A breaker's main contacts plug into spring-loaded clusters. In each cluster, ten fingers above and ten below bridge the gap between a fixed terminal and the breaker's stab. Design the finger: 360,000 a year.

From the finger's pin, along the bars, and from the bars' middle plane:

- Terminal and stab are both 15 mm thick. The terminal starts 6 mm behind the pin; the stab stops 4 mm in front of it.
- The stab's tip is tapered to 12 mm and must push its own way in.
- The pin is a slotted spring pin ISO 8752 of 4 mm nominal size, 14.5 mm from the middle plane, pressed into a side plate at each end. It only locates the fingers.
- Ten fingers share 42 mm of width.
- Spring leaves press 17 mm to each side of the pin, 20.5 mm from the middle plane, with 20 N each.
- An insulating sleeve begins 23 mm behind the pin.
- 1,600 A per cluster, 80 A per finger, at no more than 3.5 A/mm². In a fault, 143 kA peak per cluster.

At 360,000 a year the finger should be one flat profile, blanked at a stroke. It is hard ETP copper, 4 mm thick, silvered so that the joints stay low in resistance.

Two noses of 6 mm radius, 14 mm to each side of the pin, touch the bars. The body stays 1.5 mm clear, so contact is always at the noses, even if the bars differ a little in height.

The pin's hole is a slot, 4.8 x 5.1 mm. The spring pin is 4 mm thick only where the side plates squeeze it; free, it measures 4.4 to 4.6 mm, so between them it would jam in a 4.2 mm slot, cut for a plain 4 mm pin, by 0.2 to 0.4 mm.

Round the thickest pin, the slot leaves the finger 0.3 mm to move inward; right beside a side plate, where the pin is still near 4 mm, it leaves up to 0.6 mm. Without a stab, the front nose can thus drop 0.6 to 1.2 mm, and the jaw closes to 13.8 mm, or to 12.6 mm beside the plates. The 12 mm tip still enters.

The slot is also the narrowest place for the current: 4 x 6.4 = 25.6 mm², or 3.1 A/mm² at 80 A.

In a fault, the currents in the upper and lower fingers run the same way and draw both rows onto the bars.

The part in build123d (millimetres):

```python
"""Cluster finger."""

import math
from functools import cache
from build123d import *

def polar(centre, radius, angle):
    return (centre[0] + radius * math.cos(math.radians(angle)), centre[1] + radius * math.sin(math.radians(angle)))


def heading(a, b):
    return math.degrees(math.atan2(b[1] - a[1], b[0] - a[0]))


def rect(u0, u1, v0, v1, r=0):
    return [(u0, v0, r), (u1, v0, r), (u1, v1, r), (u0, v1, r)]


def corners(points):
    """Each corner of an outline: its place, its radius, the heading into it and the turn that it makes."""
    for before, here, after in zip([points[-1], *points], points, [*points[1:], points[0]]):
        way = heading(before, here)
        yield here[:2], here[2] if len(here) > 2 else 0, way, (heading(here, after) - way + 180) % 360 - 180


SIDES = (-1, 1)
PLAY = 0.2  # by which the slot is wider than the pin
BAR_T = 15
JAW_SPAN = 14
JAW_T = 4
JAW_BACK = 20.5
JAW_PIN_Z = 14.5
JAW_PIN_FREE = 4.6  # the spring pin at its thickest, between the side plates
CUT = Mode.SUBTRACT
RIGHT = (1, 0, 0)
UP = (0, 0, 1)


def outline(points):
    """A face through corners (u, v) or (u, v, radius)."""
    if sum(turn for *_, turn in corners(points)) < 0:
        points = points[::-1]
    runs = []
    for at, r, way, turn in corners(points):
        half = math.radians(abs(turn) / 2)
        crown = polar(at, r / math.cos(half) - r, way + turn / 2 + math.copysign(90, turn))
        runs.append([polar(at, -r * math.tan(half), way), crown, polar(at, r * math.tan(half), way + turn)] if r else [at])
    edges = []
    for run, following in zip(runs, [*runs[1:], runs[0]]):
        edges += [Edge.make_three_point_arc(*run)] if len(run) > 1 else []
        edges += [Edge.make_line(run[-1], following[0])] if math.dist(run[-1], following[0]) > 1e-6 else []
    return Face(Wire(edges))


def about(centre, height=0):
    """The sketch plane on which centre falls on the piece's origin."""
    return Plane(origin=(-centre[0], -centre[1], height), x_dir=RIGHT, z_dir=UP)


def shape(points, mode=Mode.ADD):
    add(outline(points), mode=mode)


def discs(d, *centres, mode=Mode.ADD):
    with Locations(*centres):
        Circle(d / 2, mode=mode)


def limb(a, da, b, db=None, mode=Mode.ADD):
    """Two round ends and their common tangents: a lever's arm, or a slot."""
    db, way = db or da, heading(a, b)
    lean = math.degrees(math.acos((da - db) / 2 / math.dist(a, b)))
    a0, a1, b0, b1 = [polar(c, d / 2, way + s * lean) for c, d in ((a, da), (b, db)) for s in SIDES]
    add(Face(Wire([Edge.make_line(a0, b0), Edge.make_three_point_arc(b0, polar(b, db / 2, way), b1), Edge.make_line(b1, a1),
                   Edge.make_three_point_arc(a1, polar(a, -da / 2, way), a0)])), mode=mode)


@cache
def make_cluster_finger():
    """Bridges stab and terminal on two rounded noses. Its origin is the pin's middle, 14.5 mm from the bars' middle plane."""
    nose = 6
    with BuildPart() as finger:
        with BuildSketch(about((0, JAW_PIN_Z))):
            shape(rect(-JAW_SPAN - 7, JAW_SPAN + 7, BAR_T / 2 + 1.5, JAW_BACK, 3))
            discs(2 * nose, *[(s * JAW_SPAN, BAR_T / 2 + nose) for s in SIDES])
            limb((0, JAW_PIN_Z - 0.1), JAW_PIN_FREE + PLAY, (0, JAW_PIN_Z + 0.2), mode=CUT)
        extrude(amount=JAW_T)
    return finger.part


result = make_cluster_finger()
```
